Inside a stator with a 210 mm bore, 210 mm long and with 36 slots, this core carries the field and the aluminium cage of a motor that turns at up to 3,000 rpm, with a radial air gap of 0.9 to 1.2 mm. The cage is cast through it: 28 bars of at least 260 mm² each, joined by end rings that cover radii from 62 to 103.5 mm. It sits on a steel shaft seat of 85.09 mm, which also carries flux, must pass a peak torque of 590 N m to it, and should run without the jerks that facing slots cause; 4,000 are made a year.

The outside is 207.8 mm, for a gap of 1.1 mm. The sheets are M400-50A, 0.5 mm thick, and can be stamped from the discs that the stator's 210 mm bore leaves over.

The slots are closed, so they hold the melt while the cage is cast. Each has 266 mm² and narrows inward from 11 to 6 mm, which keeps the teeth between them at least 10.3 mm wide. A bridge of 1.4 mm closes the slot outside. At 3,000 rpm a bar pushes on it with about 6 N per mm of length; taken as a clamped beam of 11 mm span, the bridge sees about 17 MPa.

The stack is twisted by 10°, one stator slot pitch, so no bar meets a whole slot mouth at once.

The bore is ground to 85 mm after casting and shrunk on the shaft. The 0.09 mm of interference holds far more than 590 N m, without a keyway in the flux path.

CAD program (CadQuery, mm):

```python
"""Rotor core."""

import cadquery as cq

CORE_LENGTH = 210
BORE_R = 105
AIR_GAP = 1.1
BARS = 28
SKEW = 10
ROTOR_BORE = 85


def bars():
    """The rotor's closed, skewed slots"""
    section = (
        cq.Workplane("XY")
        .moveTo(97, -5.5)
        .threePointArc((102.5, 0), (97, 5.5))
        .lineTo(73, 3)
        .threePointArc((70, 0), (73, -3))
        .close()
        .val()
    )
    bar = cq.Solid.makeLoft(
        [
            section.moved(cq.Location((0, 0, share * CORE_LENGTH), (0, 0, 1), share * SKEW))
            for share in (0, 0.5, 1)
        ]
    )
    return [bar.moved(cq.Location((0, 0, 0), (0, 0, 1), 360 / BARS * k)) for k in range(BARS)]


def make_ring(bore, outside, width):
    return cq.Workplane("XY").circle(outside / 2).circle(bore / 2).extrude(width)


core = make_ring(ROTOR_BORE, 2 * (BORE_R - AIR_GAP), CORE_LENGTH)
core = core.cut(cq.Workplane(obj=cq.Compound.makeCompound(bars())))

result = core
```
